A plate is needed over a ring-shaped autotransformer. It holds the ring down, and carries the gear motor that turns the brush arm and the two switches that end its travel. Positions are from the motor shaft's axis.

- Ring: the plate presses on a rubber pad of radii 49 to 74 mm. The 220 V turns lie 2.9 mm under the plate; earthed metal should stay 5.5 mm away from them.
- Four M6 bolts at (±30, ±20), on columns. These are insulating tubes round the bolts, which pass 3.4 mm from the turns in the ring's bore of 85 mm.
- Motor, hung below: boss 12 mm in diameter and 6 mm high; three of its six M3 threads, 3 mm deep, at (22.5, 0) and (-0.8, ±13.4). Torque 1 N m, 2 N m at most.
- Switches on top, 10.3 mm thick, each with two M3 screws 16 mm long, at (17.3, ±43.2) and (-6.1, ±36.1).
- Leads come up from the bore and cross the top close to the motor's screws.
- Brush holders sweep round outside radius 80 mm and may sink below the plate's top.
- 4,500 a year.

Metal here would be earthed through its bolts, only 2.9 mm from the turns. G10 glass-epoxy laminate insulates, and is stiff enough to clamp the ring and hold threads. The plate is flat with holes from one side, so it is drilled and milled in one set-up.

The diameter of 150 mm covers the pad and stays 5 mm inside the brush holders. The thickness of 6 mm equals the motor's boss, which sits in a 12.3 mm bore and ends flush. It also gives the switch screws 5.7 mm of thread, and their tips end inside the plate, away from the winding.

The motor's three holes are counterbored 6.5 mm wide and 2.5 mm deep. The screw heads then lie below the surface, where the leads can cross them, and an M3 x 6 screw reaches 2.5 mm into the motor. The tie bolts have 6.6 mm holes. An 8 mm hole at (-36, 0), inside the ring's bore, lets the leads through.

The model, in build123d:

```python
"""Motor plate. Clamps the coil to the shelf, and carries the motor under it and the limit switches on it."""

from math import cos, radians, sin
from build123d import *

CLEAR = {3: 3.4, 4: 4.5, 5: 5.5, 6: 6.6, 8: 9}
GEAR_MOTOR_SPUR_OFF = 7  # shaft from the gearbox's middle
GEAR_MOTOR_SPUR_BOSS = 12  # boss round the shaft, diameter
GEAR_MOTOR_SPUR_RING = 31  # circle of the six M3 threads, diameter
MICROSWITCH_HX = 22.2  # holes' distance along the body
MICROSWITCH_HY = 10.3  # holes' distance across the body
PLATE_D, PLATE_T, PLATE_SINK, PLATE_SINK_D = 150, 6, 2.5, 6.5
PLATE_BORE, PLATE_WIRE_D = GEAR_MOTOR_SPUR_BOSS + 0.3, 8
TIE_BOLT_GRID, PLATE_WIRE_HOLE = (60, 40), (-36, 0)
MOTOR_OFF = GEAR_MOTOR_SPUR_OFF
LIMIT_HOLES = [(s * MICROSWITCH_HX / 2, -s * MICROSWITCH_HY / 2) for s in (-1, 1)]
LIMIT_R, LIMIT_ANGLE = 40, 82  # the middle of a switch: radius, and angle from the x axis
UP = (Align.CENTER, Align.CENTER, Align.MIN)
SIDES = (-1, 1)
CORNERS = [(sx, sy) for sy in SIDES for sx in SIDES]  # front left, front right, rear left, rear right


def polar(radius, angle):
    return radius * cos(radians(angle)), radius * sin(radians(angle))


TIE_BOLTS = [(i * TIE_BOLT_GRID[0] / 2, j * TIE_BOLT_GRID[1] / 2) for i, j in CORNERS]
MOTOR_SCREWS = [(MOTOR_OFF + x, y) for x, y in (polar(GEAR_MOTOR_SPUR_RING / 2, a) for a in (0, 120, 240))]
LIMIT_PLACES = [Rot(flip, 0, 0) * Rot(0, 0, LIMIT_ANGLE) * Pos(LIMIT_R, 0) * Rot(180, 0, -90) for flip in (0, 180)]  # rollers outward
LIMIT_SCREWS = [tuple((place * Pos(hole)).position)[:2] for place in LIMIT_PLACES for hole in LIMIT_HOLES]

with BuildPart() as plate:
    Cylinder(PLATE_D / 2, PLATE_T, align=UP)
    Hole(PLATE_BORE / 2)
    with Locations(*[(x, y, PLATE_T) for x, y in MOTOR_SCREWS]):
        CounterBoreHole(CLEAR[3] / 2, PLATE_SINK_D / 2, PLATE_SINK)
    with Locations(*TIE_BOLTS):
        Hole(CLEAR[6] / 2)
    with Locations(*LIMIT_SCREWS):
        Hole(1.5)  # M3
    with Locations(PLATE_WIRE_HOLE):
        Hole(PLATE_WIRE_D / 2)

result = plate.part
```
